At the end of a robot's forearm, this piece carries a tool head that tilts ±120° between two sealed bearings (100 x 140 x 20 mm), the left one backed by a shaft seal (100 x 120 x 10 mm), with 130 kg acting up to 0.6 m from the tilt axis and a peak drive torque of 2,500 N m. With the tilt axis at zero, the forearm's flange lies 577.5 mm behind it (220 mm across, 160 mm spigot, twelve M12 on a 192 mm circle); the head is 172 mm wide and its rear sweeps a radius of 160 mm; gear shafts stand parallel to the axis at 132 and 218 mm behind, on bearings 47 mm across; and the motor, 112 mm square and 205 mm long with an 80 mm pilot, lies across at 284.75 mm. Gears need oil on one side, cables pass on the other, the hall is hosed down, and 400 are made a year.

Gear room, cable room and motor bay in one stiff piece call for a hollow casting. I choose ductile iron, sand-cast, with 12 mm body walls and 1.5° of draft. The cheeks' flat sides have no draft: a core forms the slot between them, and their outer faces are milled.

The cheeks stand 178 mm apart, 3 mm clear of the head on each side. The body stops 186 mm behind the axis, 26 mm outside the sweep of the head's rear. Each cheek has a 24 mm floor, about 228 mm high where it leaves the body. If one floor took the whole peak torque, it would see 2,500 N m / 208 cm³ = 12 MPa.

The left cheek is a gear room 55 mm deep, and the right one a cable room of 27 mm. Both are open outward and closed by covers. The motor goes in through a 148 mm square opening in the right wall. The tilt bearings' seats, the inner seats of the gear shafts and the motor pilot are bored straight into the casting. The shafts' outer bearings sit in the gear room's cover, which two 6 mm dowels hold in place, so the gears run on fixed centres.

The M8 thread for the cable clamp in the neck runs right through the wall, and the clamp's 11 mm stud fills only the inner part of its 34 mm. Left open, it would let water from the hose creep in to the cables, so I close it from outside with an M8 x 12 set screw and thread sealant; 11 mm stay free between screw and stud.

The model, in build123d:

```python
"""Wrist fork."""

import math
from bisect import bisect
from collections import namedtuple
from functools import cache
from itertools import accumulate
from build123d import *

X, Y, Z = Vector(1, 0, 0), Vector(0, 1, 0), Vector(0, 0, 1)
ORIGIN = Vector(0, 0, 0)
FOREARM_L = 1592.5
STOCK = 4  # on the machined faces of castings
PITCH = {3: 0.5, 4: 0.7, 5: 0.8, 6: 1, 8: 1.25, 10: 1.5, 12: 1.75, 16: 2, 20: 2.5, 24: 3}
DRILL_POINT = 0.3  # of the diameter, at 118 degrees
MARK_D, MARK_DEPTH = 5, 3
Motor = namedtuple("Motor", "side length flange pilot pcd screw stator gap shaft nose socket")
WRIST_MOTOR = Motor(112, 205, 12, 80, 124, 8, 96, 64, 30, 24, 18)
Reducer = namedtuple("Reducer", "d pilot pcd count screw front back length hub crank sun planet_w")
TURN_REDUCER = Reducer(172, 136, 154, 12, 8, 20, 40, 66, 112, 30, 9, 10)
Bore = namedtuple("Bore", "at out d depth pitch through reamed", defaults=(0, False, False))
Seat = namedtuple("Seat", "at out d depth core lead above", defaults=(0, 0, 0, STOCK + 1))  # core: the diameter that is open already
Land = namedtuple("Land", "outline out core above", defaults=(None, STOCK + 1))
Groove = namedtuple("Groove", "at out bore d depth")  # a ring between two diameters
Gear = namedtuple("Gear", "module teeth shift z0 z1")


def plane(at, out, turn=0):
    return Plane(at, x_dir=(Y if abs(out.X) > 0.9 else X - out * out.X).rotate(Axis(ORIGIN, out), turn), z_dir=out)


def stand(at, out, turn=0):
    """The place of a piece whose own z points along out."""
    return plane(at, out, turn).location


def side(y):
    """The side view, x forward and z up, at y; it looks toward -y."""
    return Plane.XZ.offset(-y)


def polar(radius, angle):
    return radius * math.cos(math.radians(angle)), radius * math.sin(math.radians(angle))


def spots(at, points):
    return [at.from_local_coords(tuple(p)[:2]) for p in points]


def ring(at, out, pcd, count, first=0):
    return spots(plane(at, out), [polar(pcd / 2, first + 360 * k / count) for k in range(count)])


def tapped(at, out, d, depth, through=False):
    return Bore(at, out, d, depth, PITCH[d], through)


def zero_mark(centre, out, radius):
    """A dimple that stands by its mate on the next link when the axis is at zero, to set the turn counter by"""
    return Bore([Vector(centre) + out * radius], out, MARK_D, MARK_DEPTH)


def drill_d(bore):
    under = bore.pitch or 0.2 * bore.reamed
    return bore.d if not under else round(bore.d - under + 0.01, 1) if bore.d < 14 else math.floor(2 * (bore.d - under)) / 2


def broken(profile):
    """A turned profile of (r, z) with the chamfers that its corners ask for as a third number."""
    points = []
    for before, corner, after in zip(profile[-1:] + profile, profile, profile[1:] + profile[:1]):
        here = Vector(corner[:2])
        cut = [here + (Vector(p[:2]) - here).normalized() * corner[2] for p in (before, after)] if len(corner) > 2 else [here]
        points += [(p.X, p.Y) for p in cut]
    return points


def half_section(profile, at=Plane.XY):
    return Face(Wire.make_polygon([at.from_local_coords((r, 0, z)) for r, z in broken(profile)]))


def turn(profile, at=Plane.XY, mode=Mode.ADD):
    revolve(half_section(profile, at), Axis(at.origin, at.z_dir), mode=mode)


def sleeve(bore, d, z0, z1):
    return [(bore / 2, z0), (d / 2, z0), (d / 2, z1), (bore / 2, z1)]


def posts(at, out, d, length, mode=Mode.ADD, draft=0):
    tip = d / 2 - length * math.tan(math.radians(draft))
    add([Solid.make_cone(d / 2, tip, length, plane(p, out)) if draft else Solid.make_cylinder(d / 2, length, plane(p, out)) for p in at], mode=mode)


def block(x0, x1, y0, y1, z0, z1, mode=Mode.ADD):
    add(Solid.make_box(x1 - x0, y1 - y0, z1 - z0, Plane((x0, y0, z0))), mode=mode)


def outline(points, at=Plane.XY):
    """A face through corners (u, v), rounded where a radius follows."""
    corners = []
    for before, corner, after in zip(points[-1:] + points, points, points[1:] + points[:1]):
        here = Vector(corner[:2])
        if len(corner) > 2:
            a, b = ((Vector(p[:2]) - here).normalized() for p in (before, after))
            half, r = math.radians(a.get_angle(b)) / 2, corner[2]
            corners.append([here + a * (r / math.tan(half)), here + (a + b).normalized() * (r / math.sin(half) - r), here + b * (r / math.tan(half))])
        else:
            corners.append([here])
    edges = []
    for corner, following in zip(corners, corners[1:] + corners[:1]):
        edges += [Edge.make_three_point_arc(*corner)] if len(corner) > 1 else []
        edges.append(Edge.make_line(corner[-1], following[0]))
    return at * Face(Wire(edges))


def oblong(u0, u1, v0, v1, radius, at=Plane.XY):
    return outline([(u0, v0, radius), (u1, v0, radius), (u1, v1, radius), (u0, v1, radius)], at)


def square(size, radius, at=Plane.XY):
    return oblong(-size / 2, size / 2, -size / 2, size / 2, radius, at)


def disc(d, at):
    return Face(Wire.make_circle(d / 2, at))


def belt(circles, grow=0, at=Plane.XY):
    """The face inside a belt round circles (u, v, r), listed anticlockwise."""
    leave = [math.degrees(math.atan2(b[1] - a[1], b[0] - a[0]) - math.acos((a[2] - b[2]) / math.dist(a[:2], b[:2]))) for a, b in zip(circles, circles[1:] + circles[:1])]
    on = lambda circle, angle: Vector(circle[:2]) + Vector(polar(circle[2] + grow, angle))
    edges = []
    for k, (circle, following) in enumerate(zip(circles, circles[1:] + circles[:1])):
        middle = leave[k - 1] + (leave[k] - leave[k - 1]) % 360 / 2
        edges += [Edge.make_three_point_arc(on(circle, leave[k - 1]), on(circle, middle), on(circle, leave[k])), Edge.make_line(on(circle, leave[k]), on(following, leave[k]))]
    return at * Face(Wire(edges))


def along(face, count, first=0):
    """Points at even steps round a face's rim, from the middle of its largest arc."""
    rim = face.outer_wire()
    start = rim.param_at_point(rim.edges().filter_by(GeomType.CIRCLE).sort_by(SortBy.RADIUS)[-1] @ 0.5)
    return [rim.position_at((start + (k + first) / count) % 1) for k in range(count)]


def machine(features):
    """Cuts lands, seats, grooves and holes out of the part that is being built."""
    tools = []
    for f in features:
        if isinstance(f, Land):
            tools.append(Solid.extrude(f.outline, f.out * f.above))
            continue
        r = f.d / 2
        if isinstance(f, Seat):
            mouth = [(r, -f.lead), (r + f.lead, 0), (r + f.lead, f.above)] if f.lead else [(r, f.above)]
            profile = [(0, -f.depth), (r, -f.depth), *mouth, (0, f.above)]
        elif isinstance(f, Groove):
            profile = sleeve(f.bore, f.d, -f.depth, 1)
        elif (f.pitch or f.reamed) and not f.through:
            core, floor = drill_d(f) / 2, -f.depth - 3 * f.pitch
            profile = [(0, floor - 2 * core * DRILL_POINT), *[(core, floor)] * bool(f.pitch), (core, -f.depth), (r, -f.depth), (r, 1), (0, 1)]
        else:
            profile = sleeve(0, f.d, -f.depth - f.through, 1)
        tool = Solid.revolve(half_section(profile), 360, Axis.Z)
        tools += [stand(p, f.out) * tool for p in f.at]
    if tools:
        add(tools, mode=Mode.SUBTRACT)


def section(x, y0, y1, z0, z1, n, slope):
    """A full, rounded outline across X; n: 2 an ellipse, 6 nearly square. Both halves lean in from z = 0, the parting, by slope."""
    y, half, edges = (y0 + y1) / 2, (y1 - y0) / 2, []
    for high in (z1, z0):
        lean, turns = slope * abs(high), [k * math.pi / 400 for k in range(401)]
        rise = [abs(math.sin(t)) ** (2 / n) if 0 < k < 400 else 0 for k, t in enumerate(turns)]
        fine = [Vector(x, y + (half - lean * r) * math.copysign(abs(math.cos(t)) ** (2 / n), math.cos(t)), high * r) for t, r in zip(turns, rise)]
        run = [0, *accumulate((b - a).length for a, b in zip(fine, fine[1:]))]
        marks = [(bisect(run, s := run[-1] * k / 12) - 1, s) for k in range(1, 12)]
        points = [fine[0], *(fine[i] + (fine[i + 1] - fine[i]) * ((s - run[i]) / (run[i + 1] - run[i])) for i, s in marks), fine[-1]]
        ways = [Vector(0, -lean, way * high).normalized() * (run[-1] / 12) for way in (1, -1)]
        edges.append(Edge.make_spline(points, ways, parameters=list(range(13)), scale=False))
    return Wire(edges)


def body(rows, count, at=Plane.XY, draft=2):
    """A smooth solid along X through rows (x, y0, y1, z0, z1, n), lofted over count even sections."""
    steps = [math.hypot(b[0] - a[0], max(abs(v - u) for u, v in zip(a[1:5], b[1:5]))) for a, b in zip(rows, rows[1:])]
    rates = [[(v - u) / h for u, v in zip(a, b)] for a, b, h in zip(rows, rows[1:], steps)]
    slopes = [rates[0], *([2 * p * q / (p + q) if p * q > 0 else 0 for p, q in zip(a, b)] for a, b in zip(rates, rates[1:])), rates[-1]]
    wires = []
    for i in range(count):
        s, k = i * sum(steps) / (count - 1), 0
        while k < len(steps) - 1 and s > steps[k]:
            s, k = s - steps[k], k + 1
        t, h = s / steps[k], steps[k]
        row = [(1 + 2 * t) * (1 - t) ** 2 * a + t * (1 - t) ** 2 * h * p + t * t * (3 - 2 * t) * b + t * t * (t - 1) * h * q for a, b, p, q in zip(rows[k], rows[k + 1], slopes[k], slopes[k + 1])]
        wires.append(at * section(*row, math.tan(math.radians(draft))))
    return Solid.make_loft(wires)


def inside(rows, wall):
    return [(x, y0 + wall, y1 - wall, z0 + wall, z1 - wall, n) for x, y0, y1, z0, z1, n in rows]


def centres(a, b):
    return a.module * (a.teeth + b.teeth) / 2


def motor_seat(motor, at, out, wall, turned=0):
    """Land, pilot bore and four threads for a servo motor."""
    cored = motor.pilot - 2 * STOCK
    return [Land(square(motor.side + 2, motor.flange, plane(at, out, turned)), out, disc(cored, plane(at, out))),
            Seat([at], out, motor.pilot, wall, cored, 1),
            tapped(ring(at, out, motor.pcd, 4, 45 + turned), out, motor.screw, motor.screw + 7)]


Bearing = namedtuple("Bearing", "bore d width")
CUP_SHIM = 0.75


def cup_seat(at, out, bearing):
    """The blind seat of a countershaft's bearing and its shim."""
    return [Seat([at], out, bearing.d, bearing.width + CUP_SHIM, lead=0.5), Seat([at], out, bearing.d - 8, bearing.width + CUP_SHIM + 1)]


BEND_WHEEL, BEND_PINION = Gear(3, 73, -0.4, 126, 166), Gear(3, 15, 0.4, 125, 167)
SECOND_WHEEL, SECOND_PINION = Gear(2, 71, -0.3, 169, 191), Gear(2, 15, 0.3, 167, 192)
FIRST_WHEEL, BEND_INPUT = Gear(1.5, 74, -0.3, 122, 140), Gear(1.5, 15, 0.3, 120, 142)
SECOND_X = -centres(BEND_WHEEL, BEND_PINION)
FIRST_X = SECOND_X - centres(SECOND_WHEEL, SECOND_PINION)
BEND_MOTOR_AT = Vector(FIRST_X - centres(FIRST_WHEEL, BEND_INPUT), 87, 0)
TUBE_END, EXTENDER_L = 385, 630  # two lengths of the forearm, which end at this piece's flange
JOINT_D = 220
JOINT_PCD = 192
JOINT_SCREWS = 12
JOINT_SPIGOT = 160
GUARD_FIX = 18  # the screws of the sheet guard round the forearm, from the flange's face
WRIST_REAR = Vector(TUBE_END + EXTENDER_L - FOREARM_L, 0, 0)
WRIST_ROWS = [(-455, -122, 122, -122, 122, 2.1), (-400, -131, 131, -124, 124, 2.6), (-330, -134, 136, -124, 124, 3.2), (-250, -134, 138, -119, 119, 3.6), (-186, -130, 134, -104, 104, 3.6)]
WRIST_WALL, WRIST_DRAFT, FORK_GAP, FORK_WALL_Y, GEAR_SIDE_Y, CABLE_SIDE_Y = 12, 1.5, 178, 113, 168, -140
FORK_CHEEK, FORK_RIM = [(0, 0, 117), (-297, 0, 82)], 18
FORK_NOSE = FORK_CHEEK[0][2] + FORK_RIM
BEND_BEARING = Bearing(100, 140, 20)
SHAFT_BEARING = Bearing(20, 47, 15.25)
BEND_SEAL, BEND_SEAL_Y, BEND_BOSS_Y = Bearing(100, 120, 10), 92, 123  # the gear case's shaft seal lies behind its bearing
BEND_SEATS = [(Y * BEND_BOSS_Y, Y), (Y * -FORK_WALL_Y, -Y)]
TILT_MARK_ANGLE = 60  # from the top of the tilting housing; the fork's zero mark stands level with it
BEND_MARK_Z = polar(TURN_REDUCER.d / 2, TILT_MARK_ANGLE)[0]
FORK_SCREWS = [(p.X, p.Y) for p in along(belt(FORK_CHEEK, 10), 14)]
FORK_DOWELS = [(p.X, p.Y) for p in along(belt(FORK_CHEEK, 9), 2, 1 / 14)]
SHAFT_SEATS = [Vector(x, FORK_WALL_Y, 0) for x in (SECOND_X, FIRST_X)]
NECK_CLAMP, CHEEK_CLAMP = Vector(-500, -58, 0), Vector(-165, -FORK_WALL_Y, 20)
WRIST_FORK_CUTS = [
    tapped([Vector(NECK_CLAMP.X, -92, 0)], -Y, 8, 34, True),  # an M8 x 12 set screw with thread sealant shuts it from outside
    tapped([CHEEK_CLAMP], -Y, 8, 14),
    *(tapped([WRIST_REAR + X * GUARD_FIX + out * (JOINT_D / 2)], out, 6, 11) for out in (Z, -Z)),
    Seat([WRIST_REAR], -X, JOINT_D + 4, core=JOINT_SPIGOT - 2 * STOCK),
    Seat([WRIST_REAR], -X, JOINT_SPIGOT, 6, JOINT_SPIGOT - 2 * STOCK, 1),
    tapped(ring(WRIST_REAR, X, JOINT_PCD, JOINT_SCREWS, 15), -X, 12, 23),
    Bore(ring(WRIST_REAR, X, JOINT_PCD, 1), -X, 10, 14, reamed=True),
    *(cut for y, out in ((GEAR_SIDE_Y, Y), (CABLE_SIDE_Y, -Y)) for cut in (
        Land(belt(FORK_CHEEK, FORK_RIM + 1, side(y)), out, belt(FORK_CHEEK, 0, side(y))),
        tapped(spots(side(y), FORK_SCREWS), out, 6, 13))),
    *(Seat([at], out, BEND_BEARING.d, BEND_BEARING.width, BEND_SEAL.d - 2 * STOCK, 1) for at, out in BEND_SEATS),
    Seat([Y * BEND_BOSS_Y], Y, BEND_SEAL.d, BEND_BOSS_Y - BEND_SEAL_Y, BEND_SEAL.d - 2 * STOCK),
    *(cut for at in SHAFT_SEATS for cut in cup_seat(at, Y, SHAFT_BEARING)),
    zero_mark(Y * -(FORK_GAP / 2 + 8), X.rotate(Axis.Y, -math.degrees(math.asin(BEND_MARK_Z / FORK_NOSE))), FORK_NOSE),
    Bore(spots(side(GEAR_SIDE_Y), FORK_DOWELS), Y, 6, 12, reamed=True),
    *motor_seat(WRIST_MOTOR, BEND_MOTOR_AT, -Y, FORK_WALL_Y - BEND_MOTOR_AT.Y + 1),
]


@cache
def wrist_fork_outside():
    start = WRIST_ROWS[0][0]
    with BuildPart() as fork:
        add(body(WRIST_ROWS, 8, draft=WRIST_DRAFT))
        add(Solid.make_loft([section(*row, math.tan(math.radians(WRIST_DRAFT))) for row in ((start - 3, *inside(WRIST_ROWS, 24)[0][1:]), WRIST_ROWS[0])], True))
        turn([(0, WRIST_REAR.X - STOCK), (JOINT_D / 2, WRIST_REAR.X - STOCK), (JOINT_D / 2, WRIST_REAR.X + 36), (92, WRIST_REAR.X + 50), (92, start - 25), (106, start + 1), (0, start + 1)], plane(ORIGIN, X))
        for y, out in ((GEAR_SIDE_Y, Y), (CABLE_SIDE_Y, -Y)):
            extrude(belt(FORK_CHEEK, FORK_RIM, side(out.Y * FORK_GAP / 2)), abs(y) + STOCK - FORK_GAP / 2, dir=out)
    return fork.part


@cache
def wrist_fork_room():
    start, throat = WRIST_ROWS[0][0], WRIST_ROWS[-1][0]
    with BuildPart() as room:
        add(body(inside(WRIST_ROWS, WRIST_WALL), 8, draft=WRIST_DRAFT))
        block(start + 16, throat - WRIST_WALL, -200, 200, -200, 200, Mode.INTERSECT)
        for out in (Y, -Y):
            extrude(belt(FORK_CHEEK, FORK_RIM - 4, side(out.Y * (FORK_WALL_Y - 16))), 70, dir=out, mode=Mode.SUBTRACT)
        posts(SHAFT_SEATS[1:], -Y, SHAFT_BEARING.d + 16, FORK_WALL_Y - FORK_GAP / 2, Mode.SUBTRACT)
        extrude(square(WRIST_MOTOR.side, WRIST_MOTOR.flange, plane(BEND_MOTOR_AT - Y * STOCK, Y)), 20, mode=Mode.SUBTRACT)
        posts([WRIST_REAR - X * 10], X, JOINT_SPIGOT - 2 * STOCK, 170)
        posts([NECK_CLAMP], -Y, 26, 40, Mode.SUBTRACT)
        posts([ORIGIN], -Y, BEND_BEARING.d - 12, -CABLE_SIDE_Y)
        for out in (Y, -Y):
            extrude(belt(FORK_CHEEK, 0, side(out.Y * FORK_WALL_Y)), 70, dir=out)
        posts([Y * FORK_WALL_Y], Y, BEND_BEARING.d + 22, BEND_BOSS_Y - FORK_WALL_Y, Mode.SUBTRACT)
        posts([ORIGIN], Y, BEND_SEAL.d - 2 * STOCK, GEAR_SIDE_Y)
        extrude(square(148, 30, plane((BEND_MOTOR_AT.X, -FORK_WALL_Y - 5, 0), Y)), 60)  # the motor goes in here
        posts([BEND_MOTOR_AT - Y * 10], Y, WRIST_MOTOR.pilot - 2 * STOCK, 45)
    return room.part


with BuildPart() as fork:
    add(wrist_fork_outside())
    add(wrist_fork_room(), mode=Mode.SUBTRACT)
    machine(WRIST_FORK_CUTS)

result = fork.part
```
